A pump motor's upper end needs a closure to IP54, 10,000 a year, that carries the upper bearing and the fan's cover. The housing offers a 112 H7 bore and, toward the cover's corners, four M4 threads on a 129 mm circle; measured up from its top face, a 6202 bearing (35 × 11 mm, up to 82 N sideways) sits at −2 to 9 mm, sliding under a 2 mm wave washer, a V-ring on the 15 mm shaft rubs on a face at 14 mm, and the 104 mm fan starts at 18.5 mm. The cover, inside 138 mm across its sides and 160 mm across its corners, rests mid-side at 16.5 mm and takes radial M4 screws at 11.5 mm on two opposite sides; air passes down inside it to the housing's fins, and fingers from below must not reach the fan (ISO 13857).

Bearing hub, cover posts and finger guard come in one die casting of aluminium A380.

- **Alignment:** the 111.96 mm spigot and the bearing seat are turned in one chucking, so the bearing lies true to the housing.
- **Seat:** 35 H7 and 14 mm deep, for the bearing, the washer and a lead-in. The pressure is only 82/(35 × 11) = 0.2 MPa, so a 4 mm hub wall and a 3 mm web are ample.
- **Shaft exit:** a 16 mm hole clears the shaft by 0.5 mm a side. The V-ring seals on the flat face round it.
- **Posts:** four, 13 mm wide at the foot, carry the cover. Two are tapped M4.
- **Guard:** ribs 3 mm wide, every 7.5° in each corner, leave air slots under 8 mm. Such slots need 20 mm to the fan, and its edge is √(18.5² + 10²) = 21 mm away.

Beside the posts the openings reach about 8.4 mm. There the housing's fins must help, which a test finger has to confirm.

The model, in FreeCAD:

```python
"""End shield."""

import math
import FreeCAD as App
import Part
from FreeCAD import Vector

UPPER = (15, 21.4, 35, 11)
UPPER_Z = 194
BARREL_D = 120
HOUSING_TOP = 196
STATOR_D = 112
SHIELD_T = 4
SHIELD_PCD = 129
SHIELD_SPIGOT = 3
SHIELD_HOLE = 16
WAVE_H = 2
GUARD_RIBS, GUARD_PITCH, GUARD_W, GUARD_GAP = 9, 7.5, 3, 1.5  # in each corner of the cover, degrees apart
COVER_Z, COVER_H, COVER_W, COVER_SIDE_R, COVER_CORNER_R = 187, 56, 143, 210, 33
COVER_T, COVER_DRAFT, COVER_SCREW_Z = 2, 2.5, 207.5
COVER_SEAT = 70.3
POST_TOP = 212.5
M4_CLEAR = 4.5
Z = Vector(0, 0, 1)


def slope(angle):
    return math.tan(math.radians(angle))


def polar(radius, angle):
    return Vector(radius * math.cos(math.radians(angle)), radius * math.sin(math.radians(angle)), 0)


def outline(points, inset=0):
    """A wire through corners (u, v) or (u, v, radius); a convex one can be inset."""
    bends = []
    for k, (u, v, *radius) in enumerate(points):
        corner = Vector(u, v, 0)
        before = (Vector(*points[k - 1][:2]) - corner).normalize()
        after = (Vector(*points[(k + 1) % len(points)][:2]) - corner).normalize()
        middle = (before + after).normalize()
        half = before.getAngle(after) / 2
        corner = corner + middle * (inset / math.sin(half))
        if radius:
            r = radius[0] - inset
            reach = r / math.tan(half)
            bends.append((corner + before * reach, corner + middle * (r / math.sin(half) - r), corner + after * reach))
        else:
            bends.append((corner,))
    edges = []
    for k, bend in enumerate(bends):
        edges.append(Part.LineSegment(bends[k - 1][-1], bend[0]).toShape())
        if len(bend) == 3:
            edges.append(Part.Arc(*bend).toShape())
    return Part.Wire(edges)


def revolved(points):
    """Revolves the half section (r, z) about Z."""
    section = outline(points).rotated(Vector(), Vector(1, 0, 0), 90)
    return Part.Face(section).revolve(Vector(), Z, 360)


def tapered(points, height, taper):
    """Extrudes a convex outline up from z = 0, drawing its sides in."""
    top = outline(points, height * slope(taper)).translated(Z * height)
    return Part.makeLoft([outline(points), top], True, True)


def turned(shape, angles):
    return [shape.rotated(Vector(), Z, a) for a in angles]


def rod(d, z0, z1, at=Vector()):
    """A cylinder from z0 up to z1."""
    return Part.makeCylinder(d / 2, z1 - z0, at + Z * z0)


def corners(circle):
    return [polar(circle / 2, 45 + 90 * k) for k in range(4)]


def shield_ear():
    return tapered([(BARREL_D / 2 - 3, -15), (SHIELD_PCD / 2 + 7, 0, 5), (BARREL_D / 2 - 3, 15)], SHIELD_T, 3)


SHIELD_ROOF = UPPER_Z + UPPER[3] + WAVE_H - HOUSING_TOP


def cover_room(inset):
    """The room between the drafted walls of the fan cover."""
    side = COVER_SIDE_R - COVER_W / 2
    reach = COVER_SIDE_R - COVER_CORNER_R
    c = (math.sqrt(2 * reach ** 2 - side ** 2) - side) / 2  # centre of the corner arc, in x and y
    a = math.degrees(math.asin(c / reach))
    sections = []
    for z in (0, COVER_H):
        less = inset + z * slope(COVER_DRAFT)
        wall = [Vector(-side, 0, z) + polar(COVER_SIDE_R - less, t) for t in (-a, 0, a)]
        corner = [Vector(c, c, z) + polar(COVER_CORNER_R - less, t) for t in (a, 45, 90 - a)]
        edges = []
        for k in range(4):
            for arc in (wall, corner):
                edges += turned(Part.Arc(*arc).toShape(), [90 * k])
        sections.append(Part.Wire(edges))
    return Part.makeLoft(sections, True, True).translated(Z * (COVER_Z - HOUSING_TOP))


def shield_casting():
    """The end shield before its bearing seat and holes are cut"""
    spigot, hub, top = STATOR_D / 2 - 0.02, UPPER[2] / 2 + 4, SHIELD_ROOF + 3
    quarters = [90 * k for k in range(4)]

    x = COVER_SEAT - 4
    post = tapered([(x - 6, -6.5, 1.5), (x + 6, -6.5, 1.5), (x + 6, 6.5, 1.5), (x - 6, 6.5, 1.5)],
                   POST_TOP - HOUSING_TOP, 2)
    room = cover_room(COVER_T + 0.05)
    posts = [p.common(room) for p in turned(post, quarters)]

    x, w = spigot + 2, GUARD_W / 2
    rib = tapered([(x, -w), (x + 25, -w), (x + 25, w), (x, w)], SHIELD_T, 3)
    room = cover_room(COVER_T + GUARD_GAP)
    angles = [45 + q + GUARD_PITCH * (k - (GUARD_RIBS - 1) / 2) for q in quarters for k in range(GUARD_RIBS)]
    guard = [r.common(room) for r in turned(rib, angles)]

    shield = revolved([(0, -SHIELD_SPIGOT), (hub, -SHIELD_SPIGOT), (hub + 0.5, 1, 1), (spigot - 4, 1, 1),
                       (spigot - 3.5, -SHIELD_SPIGOT), (spigot - 0.5, -SHIELD_SPIGOT),
                       (spigot, 0.5 - SHIELD_SPIGOT), (spigot, 0), (BARREL_D / 2 + 2, 0),
                       (BARREL_D / 2 + 1.8, SHIELD_T), (hub + 0.5, SHIELD_T, 1.5), (hub, top, 2), (0, top)])
    ears = turned(shield_ear(), [45 + q for q in quarters])
    return shield.multiFuse(ears + posts + guard).removeSplitter()


seat = UPPER[2] / 2 + 0.005
shield = shield_casting()
shield = shield.cut(revolved([(0, -SHIELD_SPIGOT), (seat + 0.4, -SHIELD_SPIGOT), (seat, 0.8 - SHIELD_SPIGOT),
                              (seat, SHIELD_ROOF), (0, SHIELD_ROOF)]))
holes = [rod(SHIELD_HOLE, 0, 2 * SHIELD_ROOF)]
holes += [rod(M4_CLEAR, 0, SHIELD_T, at) for at in corners(SHIELD_PCD)]
for y in (1, -1):
    holes.append(Part.makeCylinder(2, 12, Vector(0, y * (COVER_SEAT - 12), COVER_SCREW_Z - HOUSING_TOP), Vector(0, y, 0)))
shield = shield.cut(holes)

result = shield
Part.show(result)
```
